Two feet carry an outdoor transformer of 440 kg, 2.2 kN each, and tie it to a steel platform with M10 anchors. Measured from the middle of the foot's length, the anchors stand at ±250 mm, and two M12 studs come down through the floor above at ±200 mm on the same line, reaching 31 mm below the floor's underside; each takes a 12 mm high nut and a 2 mm washer, put on from the side once the core is in the box. The floor is welded on top, the roof above is 625 mm deep and the foot must not stick out beyond it, and the shop needs 600 a year.

A nut has to be brought in sideways under each stud, so the foot is a channel with one open side rather than a closed tube. It is laser cut from 4 mm S235 and folded, 80 mm high with 70 mm flanges. The studs stand 27 mm below the upper flange, which leaves 45 mm above the lower one: ample room for nut, washer and spanner.

Both hole lines run along the middle of the flanges, 35 mm from the web's back. The upper flange has 16 mm holes at ±200 mm, so that the studs find their way in. The lower flange has 12 mm holes at ±250 mm for the anchors, with two 7 mm holes beside each. At 545 mm long, the foot keeps 16.5 mm of steel between an anchor hole's edge and its end.

Flanges shorter than the web is high let a gooseneck punch make the second fold. The inside radius is one thickness. Powder coat follows the welding.

The model, in build123d:

```python
"""Foot, modelled lying on its web: +y is up in use."""

from build123d import *

DEPTH = 545
PLATE = 4
FOOT_W = 70
FOOT_H = 80
ANCHOR_Y = 250
SIDE_HOLES = 20
MOUNT_Y = 200
MOUNT_HOLE = 16
SIDES = (-1, 1)


def channel(length, web, leg, t=PLATE):
    """Folded plate along x: the web's back on z = 0, the legs toward +z."""
    with BuildPart() as p:
        with BuildSketch(Plane.YZ):
            with Locations((0, leg)):
                RectangleRounded(web, 2 * leg, 2 * t)
                RectangleRounded(web - 2 * t, 2 * (leg - t), t, mode=Mode.SUBTRACT)
            Rectangle(web, 2 * leg, mode=Mode.INTERSECT)
        extrude(amount=length / 2, both=True)
    return p.part


with BuildPart() as p:
    add(channel(DEPTH, FOOT_H, FOOT_W))
    with BuildSketch(Plane.XZ):  # lower flange: M10 anchors, each with two small holes beside it
        for s in SIDES:
            with Locations((s * ANCHOR_Y, FOOT_W / 2)):
                Circle(6)
                with Locations((-s * SIDE_HOLES, 0), (0, SIDE_HOLES)):
                    Circle(3.5)
    extrude(amount=FOOT_H, mode=Mode.SUBTRACT)
    with BuildSketch(Plane.XZ):  # upper flange: the mounts' studs
        with Locations(*[(s * MOUNT_Y, FOOT_W / 2) for s in SIDES]):
            Circle(MOUNT_HOLE / 2)
    extrude(amount=-FOOT_H, mode=Mode.SUBTRACT)

result = p.part
```
